This part holds a fixed robot arm, and the torso shell beside it, out from the steel frame. Take the frame's outer face and the shoulder axis as datum.

- **Frame, at 0:** a 12.2 mm centring hole in 3 mm sheet, and four M4 threads on a 44 mm circle, above, below, ahead and behind.
- **Torso shell, seated at 90 mm:** a 32.4 mm hole on the axis, and four M4 screws on a 44 mm circle, turned 45 degrees from the frame's.
- **Arm, seated at 110 mm:** four M4 screws on a 20 mm circle, also at 45 degrees.

Everything is screwed from outside, along the axis, and the frame's screws go in first. A visitor may pull the elbow down with 150 N; it lies 200 mm out from the frame and 82 mm ahead of the axis. Indoor use, two per robot, 2,000 a year.

Three seats on one axis make this a turned part. I use 6061-T6 bar, finished to 56 mm at the flanges and 112.5 mm long with its spigot.

A 6 mm flange sits on the frame, with a 12 mm spigot to centre it. An 8 mm flange ends at 90 mm and takes the torso's M4 threads. The last 20 mm, 32 mm across, reach through the shell to the arm, with M4 threads 10 mm deep.

The frame's screws lie behind the outer flange. Four 8 mm holes in that flange line up with them, so the 7 mm screw heads and the key pass straight through. Between the flanges the bar is turned down to 32 mm, which leaves room beside it for those heads.

At the root of that neck, the pull gives 150 N x 194 mm = 29 N m of bending and 150 N x 82 mm = 12 N m of twist, together about 10 MPa. The most loaded frame screw sees about 370 N along its axis and 145 N sideways, which an M4 takes easily.

The model, in FreeCAD:

```python
"""Shoulder spool."""

import math

import FreeCAD as App
import Part
from FreeCAD import Vector

SHOULDER_SEAT = 126
SHOULDER_END = 146
CLEAR = {3: 3.4, 4: 4.5, 5: 5.5, 6: 6.6, 8: 9}  # ISO 273 clearance holes
SPOOL_TAP = (10, 14)
CHEEK_Y = 36  # the frame's outer face; like SHOULDER_SEAT and SHOULDER_END, measured from the robot's middle plane
SPOOL_D, SPOOL_PCD, ARM_PCD, SPOOL_END_D, SPOOL_PILOT = 56, 44, 20, 32, 12


def turned(profile):
    """A piece revolved about Z from its outline, given as (radius, z)."""
    outline = [(0, profile[0][1]), *profile, (0, profile[-1][1]), (0, profile[0][1])]
    wire = Part.makePolygon([Vector(r, 0, z) for r, z in outline])
    return Part.Face(wire).revolve(Vector(0, 0, 0), Vector(0, 0, 1), 360)


def drills(radius, depth, top, pcd, start=0):
    """Four cylinders on a pitch circle, going down from the height top."""
    angles = [math.radians(start + 90 * i) for i in range(4)]
    return [Part.makeCylinder(radius, depth, Vector(pcd / 2 * math.cos(a), pcd / 2 * math.sin(a), top - depth))
            for a in angles]


SPOOL_SEAT, SPOOL_LONG = SHOULDER_SEAT - CHEEK_Y, SHOULDER_END - CHEEK_Y
SPOOL_FLANGES, SPOOL_KEY_HOLE = (6, SPOOL_SEAT - 8), 8
SPOOL_PROFILE = [(SPOOL_PILOT / 2 - 0.5, -2.5), (SPOOL_PILOT / 2, -2), (SPOOL_PILOT / 2, 0), (SPOOL_D / 2, 0), (SPOOL_D / 2, SPOOL_FLANGES[0]),
                 (SPOOL_END_D / 2, SPOOL_FLANGES[0]), (SPOOL_END_D / 2, SPOOL_FLANGES[1]), (SPOOL_D / 2, SPOOL_FLANGES[1]), (SPOOL_D / 2, SPOOL_SEAT),
                 (SPOOL_END_D / 2, SPOOL_SEAT), (SPOOL_END_D / 2, SPOOL_LONG - 1), (SPOOL_END_D / 2 - 1, SPOOL_LONG)]

spool = turned(SPOOL_PROFILE)
spool = spool.cut(drills(CLEAR[4] / 2, 10, 10, SPOOL_PCD))
spool = spool.cut(drills(SPOOL_KEY_HOLE / 2, 10, SPOOL_SEAT, SPOOL_PCD))  # the key passes here to the screws of the inner flange
spool = spool.cut(drills(4 / 2, 10, SPOOL_SEAT, SPOOL_PCD, 45))
spool = spool.cut(drills(3.3 / 2, SPOOL_TAP[1], SPOOL_LONG, ARM_PCD, 45))
spool = spool.cut(drills(4 / 2, SPOOL_TAP[0], SPOOL_LONG, ARM_PCD, 45))

result = spool
Part.show(result)
```
